- Flat, sealed seat for a drive unit under a boat's formed ASA bottom, whose wall varies; 240 a year.
- Datum: centreline, duct inlet (y aft), seating face (z up), in mm. The skin lies at z 10.
- Drive plate: 86 wide, from y -124, narrowing to 56 aft of y -29 and ending at y 94. M4 screws at x ±36, y -116, -76, -36, and x ±20, y 86.
- A controller and gland rise through a 40 x 100 window centred at y -62. A sponge ring 6 wide and 4 thick seals round it.
- Screw heads 2.2 high stand on the plate at x ±13, y 18 and 60.
- Ground guard: M4 at x ±36, y -20 and 86; 155 N sideways, 96 below the face.
- Clamping plate inside the hull: M4 at x ±31, y -104, -56, -8, 72.
- Under water; weed and silt. No screw may open a leak.

The skin's wall varies, so the seal needs a machined face of its own. I rout the seat from ASA sheet, which bonds to the hull and swells with it.

The drive plate closes hard on the face. A rebate 2.6 mm deep round the window then squeezes the 4 mm sponge by 35 %, whatever the skin does. The rebate is 0.5 mm wider than the sponge.

All 20 insert holes are blind. Those from below are 8.5 mm deep and leave 1.5 mm; those from above are 7 deep and leave 3. Water cannot follow a screw through. The side load on the guard gives 155 x 96 / 72 / 2 = about 103 N on a screw, more if it strikes off centre or the guard's flanges pry, so those inserts are long ones.

A pocket 7 mm deep clears the screw heads and drains aft through a 20 mm channel. The seat is 92 mm wide, and its nose is bevelled at 45 degrees over 6 mm to shed weed.

CAD program (build123d, mm):

```python
"""Thruster seat. Bonded under the tunnel's roof with gap-filling methacrylate, so that water and ground press it on. All its inserts are blind.
The cooling plate is drawn up against its face, so the rebate alone sets the gasket's squeeze."""

from build123d import *

UP = (Align.CENTER, Align.CENTER, Align.MIN)
SIDES = (1, -1)  # port, starboard
COOLER_Y0 = -124
COOLER_Y1 = 94
COOLER_R = 6
UNIT_SCREW_X, UNIT_SCREW_YS, TAIL_SCREW_X, TAIL_SCREW_Y = 36, (-116, -76, -36), 20, 86
WINDOW_W, WINDOW_L, WINDOW_Y, WINDOW_R = 40, 100, -62, 10
UNIT_SEAL_W = 6
UNIT_SEAL_FIT = 2.6
REBATE_PLAY = 0.5
SEAT_W, SEAT_T, SEAT_RAMP, SEAT_DRAIN_W, UNIT_INSERT_HOLE, SEAT_INSERT_HOLE = 92, 10, 6, 20, 8.5, 7
SEAT_POCKET_W, SEAT_POCKET_L, SEAT_POCKET_Y, SEAT_POCKET_H = 48, 74, 39, 7  # over the heads of the thruster's screws
SEAT_SCREW_X, SEAT_SCREW_YS = 31, (-104, -56, -8, 72)  # their holes in the skin keep over 12 of bond to the seat's edge
SKEG_Y = 33
SKEG_SPAN = 106
UNIT_SCREWS = [(s * UNIT_SCREW_X, y) for y in UNIT_SCREW_YS for s in SIDES] + [(s * TAIL_SCREW_X, TAIL_SCREW_Y) for s in SIDES]
SKEG_SCREWS = [(sx * UNIT_SCREW_X, SKEG_Y + sy * SKEG_SPAN / 2) for sx in SIDES for sy in SIDES]
SEAT_SCREWS = [(s * SEAT_SCREW_X, y) for y in SEAT_SCREW_YS for s in SIDES]


def unit_outline(w, y0, y1):
    with BuildSketch() as outline:
        with Locations((0, (y0 + y1) / 2)):
            RectangleRounded(w, y1 - y0, COOLER_R)
    return outline.sketch


def window_outline(margin):
    return WINDOW_W + 2 * margin, WINDOW_L + 2 * margin, WINDOW_R + margin


SEAT_OUTLINE = (SEAT_W, COOLER_Y0 - SEAT_RAMP, COOLER_Y1)

with BuildPart() as seat:
    extrude(unit_outline(*SEAT_OUTLINE), SEAT_T)
    split(bisect_by=Plane((0, COOLER_Y0, 0), z_dir=(0, 1, 1)), keep=Keep.TOP)  # a ramp at its nose sheds weed
    for margin, depth in ((0, SEAT_T), (UNIT_SEAL_W + REBATE_PLAY, UNIT_SEAL_FIT)):  # window, rebate
        with BuildSketch():
            with Locations((0, WINDOW_Y)):
                RectangleRounded(*window_outline(margin))
        extrude(amount=depth, mode=Mode.SUBTRACT)
    with BuildSketch():  # the pocket drains aft
        with Locations((0, SEAT_POCKET_Y)):
            RectangleRounded(SEAT_POCKET_W, SEAT_POCKET_L, WINDOW_R)
            Rectangle(SEAT_DRAIN_W, SEAT_POCKET_L, align=(Align.CENTER, Align.MIN))
    extrude(amount=SEAT_POCKET_H, mode=Mode.SUBTRACT)
    with Locations(*UNIT_SCREWS, *SKEG_SCREWS):  # heat-set inserts
        Cylinder(5 / 2, UNIT_INSERT_HOLE, align=UP, mode=Mode.SUBTRACT)
    with Locations(*[(x, y, SEAT_T) for x, y in SEAT_SCREWS]):
        Hole(5 / 2, SEAT_INSERT_HOLE)

result = seat.part
```
